With the air gone, one person must shift a heating valve by this wheel, using no more than 150 N. The screw drive behind it needs 7.1 Nm, and up to 16 Nm before its safety pin shears.

The wheel turns on a horizontal axis 234 mm above the pipe's centre. Lagging reaches 107 mm from that centre, and the valve may be 230 mm wide. Measured outward from the wheel's back face:
- Drive nut: 34.95 mm across, ending at 10.5 mm, with a 10 x 6 mm key. It has a dimple for an M6 set screw at 5.5 mm, 135° clockwise from the key, seen from outside.
- A 24 mm screw slides out through the middle.
- A guard tube, 28 mm outside, starts at 13 mm and is held by an M4 screw at 18.5 mm, 45° anticlockwise from the key.
- A locking pin's barrel, M10x1, sits 24.5 mm from the axis, 90° anticlockwise from the key.

Plant rooms are hosed down, and the valve has to be light to carry. We need 3,000 a year.

At 200 mm across, the rim needs 7.1 / 0.1 = 71 N, under half of what is allowed; the rest covers dry grease. The wheel stays within the 230 mm width and passes 234 − 100 − 107 = 27 mm above the lagging.

A356 in a gravity die suits this shape and number, and is light. Rim and spokes stay as cast under powder coating; only the bores, keyway and threaded holes are machined.

- **Rim:** 14 mm thick with rounded edges for the hand, set 23 mm forward of the back face.
- **Spokes:** four, oval, widening into hub and rim to spread the load and help the die to fill. Their 16 x 12 mm waists set before the thicker rim and hub, so rim and hub each need their own feeder.
- **Hub:** 62 mm across and 14 mm long. The lock's thread would have only 1.5 mm of metal outside it, so it is placed in the root of a spoke.
- **Bore:** 35 mm on the nut, 25 mm for the sliding screw, then 28.1 mm for the guard. A collar carries the guard to 23 mm, with a small pad that gives the M4 screw its thread.

The part in CadQuery (millimetres):

```python
"""Handwheel, its axis upright on Z: back face at Z = 0, outward is up, keyway toward +Y.

NUT_END, WHEEL_X and GUARD_X run from the middle of the valve's air actuator.
"""

import math
import cadquery as cq

UP = (0, 0, 1)
DOWN = (0, 0, -1)
PLUS_X = (1, 0, 0)
PITCH = {3: 0.5, 4: 0.7, 5: 0.8, 6: 1, 8: 1.25}
JACK_D = 24
NUT_D = 35
NUT_END = 216.5
WHEEL_KEY = (10, 6)
WHEEL_X = 206
WHEEL_R = 100
WHEEL_IN_R = 78
WHEEL_RIM = (23, 37)
WHEEL_HUB_R = 31
WHEEL_HUB_L = 14
COLLAR_R, COLLAR_L, GUARD_SCREW_R, GUARD_SCREW_Z, WINDOW_ANGLE = 16.5, 23, 18.7, 18.5, 135
SPOKE = [(23, 7, 34, 12), (33, 8.3, 21, 11), (44, 12.5, 16, 12), (56, 19, 16, 12), (66, 24.5, 21, 12), (73, 27.5, 35, 11), (80, 29.5, 58, 9)]  # radius, height, width, thickness
GUARD_X = 219
GUARD_D = 28
LOCK_R = 24.5


def turned(profile):
    """Revolves corners (radius, height), or (radius, height, rounding), about Z."""
    corners = [c[:2] for c in profile]
    face = cq.Sketch().polygon(corners + corners[:1])
    for u, v, radius in (c for c in profile if len(c) == 3):
        face = face.reset().vertices(cq.NearestToPointSelector((u, v, 0))).fillet(radius)
    return cq.Workplane("XZ").placeSketch(face.reset()).revolve(360, (0, 0, 0), (0, 1, 0))


def rod(d, length, at, along):
    return cq.Workplane(cq.Plane(at, normal=along)).circle(d / 2).extrude(length)


def polar(radius, angle):
    return radius * math.cos(math.radians(angle)), radius * math.sin(math.radians(angle))


def tapped(at, along, size, length):
    return at, along, round(size - PITCH[size] + 0.01, 1), length + 2 * PITCH[size], size, length


JACK_R = JACK_D / 2
KEY_SEAT = NUT_D / 2 - 3.7
KEY_HALF = WHEEL_KEY[0] / 2
KEY_CORNER = 2
GRUB_ANGLE = -45
GRUB_Z = 5.5
WHEEL_BORE = [(NUT_D / 2, 0), (NUT_D / 2, NUT_END - WHEEL_X), (JACK_R + 0.5, NUT_END - WHEEL_X), (JACK_R + 0.5, GUARD_X - WHEEL_X), (GUARD_D / 2 + 0.05, GUARD_X - WHEEL_X), (GUARD_D / 2 + 0.05, COLLAR_L)]
KEY_TOP = KEY_SEAT + WHEEL_KEY[1] + 0.2
# place, direction, drill diameter and depth, thread diameter and depth
WHEEL_HOLES = [((-LOCK_R, 0, WHEEL_HUB_L), DOWN, 9, WHEEL_HUB_L + 4, 10, WHEEL_HUB_L + 2),
               tapped((*polar(WHEEL_HUB_R, GRUB_ANGLE), GRUB_Z), (*polar(-1, GRUB_ANGLE), 0), 6, 16),
               tapped((*polar(GUARD_SCREW_R, WINDOW_ANGLE), GUARD_SCREW_Z), (*polar(-1, WINDOW_ANGLE), 0), 4, 6.5)]

back, front = WHEEL_RIM
middle = (back + front) / 2
spoke = cq.Solid.makeLoft([
    cq.Workplane(cq.Plane((radius, 0, height), UP, PLUS_X)).ellipse(thickness / 2, width / 2).val()
    for radius, height, width, thickness in SPOKE
])

rim = turned([(WHEEL_IN_R, back, 2), (WHEEL_R - 0.4, back, 5), (WHEEL_R, middle), (WHEEL_R - 0.4, front, 5), (WHEEL_IN_R + 1, front, 2), (WHEEL_IN_R - 0.5, front - 3.5),
              (WHEEL_IN_R - 4.5, front - 4, 2), (WHEEL_IN_R - 5, middle - 1.5), (WHEEL_IN_R - 4.7, back + 1.5, 2)])
hub = turned([(0, 0), (WHEEL_HUB_R - 0.4, 0, 1), (WHEEL_HUB_R, WHEEL_HUB_L / 2), (WHEEL_HUB_R - 0.4, WHEEL_HUB_L, 1), (COLLAR_R + 0.15, WHEEL_HUB_L, 1), (COLLAR_R - 0.1, COLLAR_L, 0.5), (0, COLLAR_L)])
wheel = rim.union(hub)
for angle in (0, 90, 180, 270):
    wheel = wheel.union(spoke.rotate(cq.Vector(0, 0, 0), cq.Vector(0, 0, 1), angle))

# gives the guard's screw its thread; 6 x 10 at the height of the screw, with 1 degree of draft
pad_z = WHEEL_HUB_L - 1
draft = (GUARD_SCREW_Z - pad_z) * math.tan(math.radians(1))
pad = (
    cq.Workplane("XY", origin=(GUARD_SCREW_R - 3, 0, pad_z))
    .placeSketch(cq.Sketch().rect(6 + 2 * draft, 10 + 2 * draft).vertices().fillet(1 + draft).reset())
    .extrude(COLLAR_L - pad_z, taper=1)
    .rotate((0, 0, 0), UP, WINDOW_ANGLE)
)
wheel = wheel.union(pad)

wheel = wheel.cut(turned([(0, 0), *WHEEL_BORE, (0, COLLAR_L)]))
keyway = (
    cq.Workplane("XY")
    .center(0, KEY_TOP / 2)
    .rect(2 * KEY_HALF, KEY_TOP)
    .extrude(NUT_END - WHEEL_X)
)
wheel = wheel.cut(keyway)
for s in (1, -1):  # the cutter runs out past the keyway's corners
    wheel = wheel.cut(rod(2 * KEY_CORNER, NUT_END - WHEEL_X, (s * (KEY_HALF - KEY_CORNER), KEY_TOP, 0), UP))

# threads are cut at the major diameter
for at, along, d, depth, tap, tap_depth in WHEEL_HOLES:
    wheel = wheel.cut(rod(d, depth, at, along)).cut(rod(tap, tap_depth, at, along))

result = wheel
```
